- Two equal gears join the belt-driven shaft of a gear hobbing machine to its main shaft, 135 mm away, at 1:1. The setter swaps them for other pairs, down to 26 and up to 64 teeth, to change the hob's speed.
- The drives to hob and work divide after this pair, so its backlash does not affect their timing.
- Load: 116 N m at 621 rpm.
- Shafts: 30 mm, with a key 8 × 7 × 25 mm.
- Along each shaft, from the outer face of its bearing's inner ring: a lip seal for a 40 mm track at 1–8 mm, the case wall up to 8 mm, and a clamping washer at 36 mm.
- Case: 206 mm wide round each shaft, with an oil bath.
- 80 a year.

Both shafts are fixed 135 mm apart, and module 3 fills that with 90 teeth. Two gears of 45 give 1:1, and 26/64 fits the same shafts.

The tooth force is 116 N m / 67.5 mm = 1.7 kN. On a 26 mm face the root stress is 1720 / (26 × 3 × 0.40) = 55 MPa, which leaves room for starting shocks and for the smaller gears of other pairs.

A 40 mm hub, 10 mm long, reaches back to the bearing. It sets the teeth 2 mm clear of the case wall and is also the track of the lip seal. The keyway's corners leave 1.3 mm of metal in the hub, so the track is unbroken. But the hub's end is drawn with a sharp edge, which would cut the seal's lip when the gear is pushed on. Before the gear is made, that end needs a lead-in 0.8 mm deep and 2 mm long, with its edges rounded; 0.5 mm of metal then remains at the keyway's corners.

The blank is turned from 42CrMo4, broached and hobbed. Nitriding hardens teeth and seal track with little distortion, so the teeth stay as hobbed and only bore and seal track are ground afterwards. Each tooth is thinned by 0.15 mm; the backlash is harmless here.

The model, in CadQuery:

```python
"""Speed gear. z = 0 is the teeth's face toward the bearing; the bearing's inner ring, from which the brief measures, ends at z = -10."""

import math
import cadquery as cq

PRESSURE_ANGLE, BACKLASH = 20, 0.05  # each tooth is thinned by this part of its module
DRIVE_SEAT = 982
JOURNAL = 30
SPEED_MODULE, SPEED_TEETH, SPEED_WIDTH = 3, 45, 26
SPEED_GEAR_X = 1008
BALL = {"6205": (25, 52, 15), "6206": (30, 62, 16, 9.5), "7010": (50, 80, 16, 8.7, 19)}
KEYS = {22.23: (6.35, 6.35, 3.6), 25: (8, 7, 4), 30: (8, 7, 4), 31.75: (6.35, 6.35, 3.5), 34.9: (7.94, 7.94, 4.4), 36: (10, 8, 5), 50: (14, 9, 5.5), 130: (20, 12, 6)}


def polar(radius, degrees):
    return radius * math.cos(math.radians(degrees)), radius * math.sin(math.radians(degrees))


def half_tooth(module, teeth, radius):
    """Half the angle, in degrees, that an involute tooth fills at a radius."""
    pitch, pressure = module * teeth / 2, math.radians(PRESSURE_ANGLE)
    roll = math.acos(min(1, pitch * math.cos(pressure) / radius))
    return math.degrees((math.pi / 2 - BACKLASH) / teeth + math.tan(pressure) - pressure - math.tan(roll) + roll)


def gear_section(module, teeth):
    """The section of an involute wheel, with a tooth on +x."""
    pitch = module * teeth / 2
    root, tip = pitch - 1.25 * module, pitch + module
    flank = [(r, half_tooth(module, teeth, r)) for r in (root + (tip - root) * k / 5 for k in range(6))]
    rim = cq.Workplane("XY")
    for middle in (360 * k / teeth for k in range(teeth)):
        up = [polar(r, middle - half) for r, half in flank]
        down = [polar(r, middle + half) for r, half in flank[::-1]]
        rim = (
            rim.spline(up)
            .threePointArc(polar(tip, middle), down[0])
            .spline(down)
            .threePointArc(polar(root, middle + 180 / teeth), polar(root, middle + 360 / teeth - flank[0][1]))
        )
    return rim.close()


def keyway_floor(d):
    _, height, depth = KEYS[d]
    return d / 2 - depth + height + 0.3


def keyed_bore(d, z0, z1):
    """The core of a bore with its keyway on +x."""
    floor = keyway_floor(d)
    keyway = cq.Workplane("XY", origin=(0, 0, z0)).center(floor / 2, 0).rect(floor, KEYS[d][0]).extrude(z1 - z0)
    return cq.Workplane("XY", origin=(0, 0, z0)).circle(d / 2).extrude(z1 - z0).union(keyway)


hub_length = SPEED_GEAR_X - DRIVE_SEAT - BALL["6206"][2]
hub = cq.Workplane("XY").circle(40 / 2).extrude(-hub_length)

result = (
    gear_section(SPEED_MODULE, SPEED_TEETH)
    .extrude(SPEED_WIDTH)
    .union(hub)
    .cut(keyed_bore(JOURNAL, -hub_length, SPEED_WIDTH))
)
```
